This is the finger of a soft gripper for fruit, cups and toys. Three stand round an axis, and each should wrap round what it presses on, without air or motors of its own.

Datum: the middle of the root's fixing row, x toward the back, z toward the tip.
- Held between two metal plates 19 mm apart that end at z = 5.7. Their screws pass through tubes 4.5 across at (-9, 0) and (9, 0).
- Pivot at (3.3, -13.3), 36.5 mm from the gripper's axis. Below the root a hinge eye reaches up to z = -8.5.
- Closed, it leans in 16.5 degrees; it opens by 36.6. With a 2.2 mm rubber sleeve on its face, the tips must leave a circle of 10 mm or less closed and 110 mm or more open.
- The sleeve needs openings in the sides to hold on to.
- Load: 8 N at z = 46, and about 19 N when the drive stalls.
- 3,000 a year.

Wrapping without a drive calls for two walls that meet toward the tip, joined by ribs that can hinge. Pressed on its face, such a finger shears and its tip curls round the object.

Each wall slopes 10 degrees, from 30 mm overall depth at the fixing row to a tip at z = 77.5. Walls are 2.2 mm. Six ribs stand 10.2 apart. The lower four are 2.4 thick with 1 mm necks, so they bend only at their ends. The upper two are 1 mm throughout: the fifth is under 6 mm long, with no room for a thick middle between two necks.

It is injection moulded in TPU of 95 Shore A. The mould parts in the middle plane, and each half cores half of every cell with 0.5 degrees of draft. Slots from both sides thin the solid root, leaving a 2 mm web. Holes of 4.4 grip the tubes. Two spare 3.1 mm holes lie between them.

The model, in CadQuery:

```python
"""Finger."""

import math
import cadquery as cq

ROOT_PITCH, ROOT_HOLES = 6, 4
ROOT_TUBE_HOLE, ROOT_SPARE_HOLE = 4.4, 3.1  # in the finger
FINGER_W = 19
FINGER_DEPTH = 30  # at the root holes
FINGER_SLOPE = 10  # each wall against the axis
FINGER_TAPER = 2.7  # each side, above the root
ROOT_BOTTOM, ROOT_TOP = -7, 6
TIP_Z = 77.5
FINGER_WALL = 2.2
RIBS, FIRST_RIB, RIB_PITCH = 6, 15.3, 10.2
STIFF_RIBS = 4  # the lower ribs are thick between their necks
RIB_T, RIB_NECK_T, RIB_NECK_L, RIB_RAMP = 2.4, 1, 1.6, 1.2
TIP_CELL_END = 69
CELL_R = 0.4
ROOT_POCKETS = ((-4.4, 26, 1.6), (4, 24, 1.2))  # z, length, width: they core out the root behind the side plates
ROOT_WEB = 2
DRAFT = 0.5
ROOT_AT = [((k - (ROOT_HOLES - 1) / 2) * ROOT_PITCH, 0) for k in range(ROOT_HOLES)]
ROOT_SCREWS, ROOT_SPARES = (ROOT_AT[0], ROOT_AT[-1]), ROOT_AT[1:-1]
RIB_Z = [FIRST_RIB + k * RIB_PITCH for k in range(RIBS)]


def half_depth(z):
    """From the finger's axis to its face or its back."""
    return FINGER_DEPTH / 2 - z * math.tan(math.radians(FINGER_SLOPE))


def half_width(z):
    return FINGER_W / 2 - max(z - ROOT_TOP, 0) * math.tan(math.radians(FINGER_TAPER))


def half_cell(z):
    return half_depth(z) - FINGER_WALL / math.cos(math.radians(FINGER_SLOPE))


def rib_edge(k, side):
    """The upper (1) or lower (-1) edge of a rib, from the finger's face to its back."""
    neck, thick = RIB_Z[k] + side * RIB_NECK_T / 2, RIB_Z[k] + side * RIB_T / 2
    half = [(half_cell(neck), neck)]
    if k < STIFF_RIBS:
        x = half_cell(RIB_Z[k]) - RIB_NECK_L
        half += [(x, neck), (x - RIB_RAMP, thick)]
    return [(-x, z) for x, z in half] + half[::-1]


def cell(floor, roof):
    """Half a cell, from the finger's middle plane out to its side, widening with the draft."""
    outline = cq.Wire.makePolygon([cq.Vector(x, z) for x, z in floor + roof[::-1]], close=True)
    corners = [v for v in outline.Vertices() if abs(abs(v.X) - half_cell(v.Y)) < 1e-4]
    inner = outline.fillet2D(CELL_R, corners)
    outer = inner.offset2D(FINGER_W / 2 * math.tan(math.radians(DRAFT)), "intersection")[0]
    outer = outer.moved(cq.Location((0, 0, FINGER_W / 2)))
    return cq.Solid.makeLoft([inner, outer], True).moved(cq.Plane.named("XZ").location)


floors = [[(-half_cell(ROOT_TOP), ROOT_TOP), (half_cell(ROOT_TOP), ROOT_TOP)], *[rib_edge(k, 1) for k in range(RIBS)]]
roofs = [*[rib_edge(k, -1) for k in range(RIBS)], [(-half_cell(TIP_CELL_END), TIP_CELL_END), (half_cell(TIP_CELL_END), TIP_CELL_END)]]

# one half of the finger, mirrored at the end
side = (
    cq.Sketch()
    .polygon(
        [
            (-half_depth(ROOT_BOTTOM), ROOT_BOTTOM),
            (half_depth(ROOT_BOTTOM), ROOT_BOTTOM),
            (half_depth(TIP_Z), TIP_Z),
            (-half_depth(TIP_Z), TIP_Z),
            (-half_depth(ROOT_BOTTOM), ROOT_BOTTOM),
        ]
    )
    .vertices()
    .fillet(1)
)
finger = cq.Workplane("XZ").placeSketch(side).extrude(FINGER_W / 2, taper=DRAFT)

for floor, roof in zip(floors, roofs):
    finger = finger.cut(cq.Workplane(obj=cell(floor, roof)))

for places, diameter in ((ROOT_SCREWS, ROOT_TUBE_HOLE), (ROOT_SPARES, ROOT_SPARE_HOLE)):
    finger = finger.cut(
        cq.Workplane("XZ").pushPoints(places).circle(diameter / 2).extrude(FINGER_W / 2, taper=-DRAFT)
    )

for z, length, width in ROOT_POCKETS:
    finger = finger.cut(
        cq.Workplane("XZ", origin=(0, -ROOT_WEB / 2, z)).slot2D(length, width).extrude(FINGER_W / 2, taper=-DRAFT)
    )

finger = finger.cut(
    cq.Workplane("YZ")
    .polyline(
        [
            (-half_width(TIP_Z), TIP_Z),
            (-FINGER_W / 2, ROOT_TOP),
            (-FINGER_W, ROOT_TOP),
            (-FINGER_W, TIP_Z + 1),
            (-half_width(TIP_Z), TIP_Z + 1),
        ]
    )
    .close()
    .extrude(FINGER_DEPTH, both=True)
)

result = finger.mirror("XZ", union=True)
```
